- Holds the padded corset of a walking frame to its metal back plate; one on each side of the spine.
- The back plate has three M4 threads on a vertical line, at 0, 66 and 122 mm from the lowest.
- The corset is 4 mm thick and should be squeezed to 3 mm along the whole line, without being cut or torn at the screws.
- A foam pad, 8 mm thick, covers the joint, with a 9 mm hole over each thread. Its outer edge runs 8 mm outward from the line of the threads. The wearer leans on it and must not feel metal.
- Worst load: the corset alone carries a 100 kg wearer, about 500 N along each batten.
- It stays against cloth and sweat for years. 20 a year.

Three loose washers would pull the cloth in at three points. A strip spreads the pressure along the whole line, and the cloth is held by friction as well as by its holes. If the screws had to take the 500 N alone, each would see 167 N.

I cut it by laser from 2 mm 7075. Over the squeezed cloth it stands 1 mm proud, and an M4 button head adds 2.2 mm. The heads therefore lie 4.8 mm below the face of the pad, sunk in its holes.

The strip is 14 mm wide and 146 mm long, so it runs 12 mm past the end screws and presses the cloth there too. Its corners are rounded by 6 mm. After cutting it is tumbled, since a laser's sharp edge would wear through the corset, and then anodised against sweat.

The pad sets the width. It reaches only 8 mm outward from the threads, so a strip 20 mm wide, which reaches 10 mm, would leave 2 mm of bare metal along the pad's edge, where the wearer can feel it. At 14 mm the strip reaches 7 mm, and its edge lies 1 mm under the foam.

The three 4.5 mm holes follow the uneven pitch of the plate's threads.

CAD program (build123d, mm):

```python
"""Corset batten. Y is the height above the wearer's hips: the lowest thread lies at Y = 224."""

from build123d import *

BATTEN_Z = (224, 290, 346)
BATTEN_W = 14  # its outer edge lies 1 mm under the foam pad
BATTEN_T = 2
CLEAR = {3: 3.4, 4: 4.5, 5: 5.5, 6: 6.6}


def outline(*corners):
    """A polygon; a third number rounds that corner."""
    with BuildSketch(mode=Mode.PRIVATE) as sketch:
        points = [c[:2] for c in corners]
        area = sum(a[0] * b[1] - a[1] * b[0] for a, b in zip(points, points[1:] + points[:1]))
        Polygon(*(points if area > 0 else points[::-1]), align=None)
        for x, y, radius in (c for c in corners if len(c) > 2 and c[2]):
            fillet(sketch.vertices().sort_by_distance((x, y, 0))[0], radius)
    return sketch.sketch


def oblong(x0, x1, y0, y1, radius=0):
    return outline((x0, y0, radius), (x1, y0, radius), (x1, y1, radius), (x0, y1, radius))


def pad(sketch, z0, z1, plane=Plane.XY, mode=Mode.ADD):
    extrude(plane.offset(z0) * sketch, z1 - z0, dir=plane.z_dir, mode=mode)


def posts(points, d, z0, z1, plane=Plane.XY, mode=Mode.ADD):
    with Locations(*[plane.location * Pos(x, y, (z0 + z1) / 2) for x, y in points]):
        Cylinder(d / 2, abs(z1 - z0), mode=mode)


def holes(points, d, z0, z1, plane=Plane.XY):
    posts(points, d, z0, z1, plane, Mode.SUBTRACT)


length = (BATTEN_Z[0] - 12, BATTEN_Z[-1] + 12)
screws = BATTEN_Z

with BuildPart() as p:
    pad(oblong(-BATTEN_W / 2, BATTEN_W / 2, *length, 6), 0, BATTEN_T)
    holes([(0, y) for y in screws], CLEAR[4], 0, BATTEN_T)

result = p.part
```
